This part closes the service opening under a shaker's belt drive and lets the motor's cooling air out. Measure from the opening's centre; x across, y rearward.

- Opening 180 × 326 mm, corner radius 10, in a flat steel floor 10 mm above the bench.
- Six M4 threads in the floor at x ±97, y 0 and ±150, reached from below.
- Moving drive parts come down to 2.6 mm above the floor's underside.
- A 134 mm fan wheel, centred at y 88, blows down. The air intake elsewhere has about 4,100 mm² of open area; the outlet should not be smaller.
- No finger (12.5 mm) may enter. Damp rooms, wiped with soapy water.
- It comes off for belt changes.
- 1,000 a year.

With only 2.6 mm up to the moving parts, the hatch stays flat and lies against the floor from below. It is 208 × 354 mm, so it overlaps the opening by 14 mm all round, which leaves room for the six 4.5 mm screw holes.

Galvanised sheet, 1.21 mm, needs only laser cutting: no bends and no paint. It takes up little of the 10 mm above the bench, which the outgoing air needs.

Under the fan are two rows of seventeen slots, each 4 × 52 mm. They give about 34 × 205 = 6,970 mm², well over the intake, and a finger can't pass. The webs between them are 4 mm wide, over three times the sheet's thickness, so the pattern stays stiff and cuts cleanly.

CAD program (FreeCAD, mm):

```python
"""Hatch. The origin lies 50 mm rearward of the opening's centre, on the floor's underside; z points up."""

import FreeCAD as App
import Part
from FreeCAD import Vector

HATCH_AT, HATCH, HATCH_LAP, HATCH_T = (0, -50), (180, 326), 14, 1.21  # under belt, pulleys and the motor's screws
HATCH_SCREWS = [(side * (HATCH[0] + HATCH_LAP) / 2, HATCH_AT[1] + y) for side in (-1, 1) for y in (-150, 0, 150)]
VENT_W = 4
VENT_L = 52
VENT_PITCH = 8
DRIVE_AT = (0, -140)
CENTRES = 178
MOTOR_AT = (0, DRIVE_AT[1] + CENTRES)
CLEAR = {3: 3.4, 4: 4.5, 5: 5.5, 6: 6.6}


def vent():
    """One upright slot, centred on the origin in x and y, that reaches 1 mm past both sides of the sheet."""
    r = VENT_W / 2
    s = VENT_L / 2 - r
    z = -HATCH_T - 1
    wire = Part.Wire([
        Part.LineSegment(Vector(r, -s, z), Vector(r, s, z)).toShape(),
        Part.Arc(Vector(r, s, z), Vector(0, s + r, z), Vector(-r, s, z)).toShape(),
        Part.LineSegment(Vector(-r, s, z), Vector(-r, -s, z)).toShape(),
        Part.Arc(Vector(-r, -s, z), Vector(0, -s - r, z), Vector(r, -s, z)).toShape(),
    ])
    return Part.Face(wire).extrude(Vector(0, 0, HATCH_T + 2))


width, length = HATCH[0] + 2 * HATCH_LAP, HATCH[1] + 2 * HATCH_LAP
hatch = Part.makeBox(width, length, HATCH_T, Vector(HATCH_AT[0] - width / 2, HATCH_AT[1] - length / 2, -HATCH_T))
corners = [e for e in hatch.Edges if e.BoundBox.ZLength > HATCH_T / 2]
hatch = hatch.makeFillet(10, corners)

holes = [Part.makeCylinder(CLEAR[4] / 2, HATCH_T + 2, Vector(x, y, -HATCH_T - 1)) for x, y in HATCH_SCREWS]

slot = vent()
for i in range(17):  # cooling air out
    for j in (-0.5, 0.5):
        holes.append(slot.translated(Vector(
            MOTOR_AT[0] + (i - 8) * VENT_PITCH,
            MOTOR_AT[1] + j * (VENT_L + VENT_PITCH),
            0,
        )))

hatch = hatch.cut(holes)

result = hatch
Part.show(result)
```
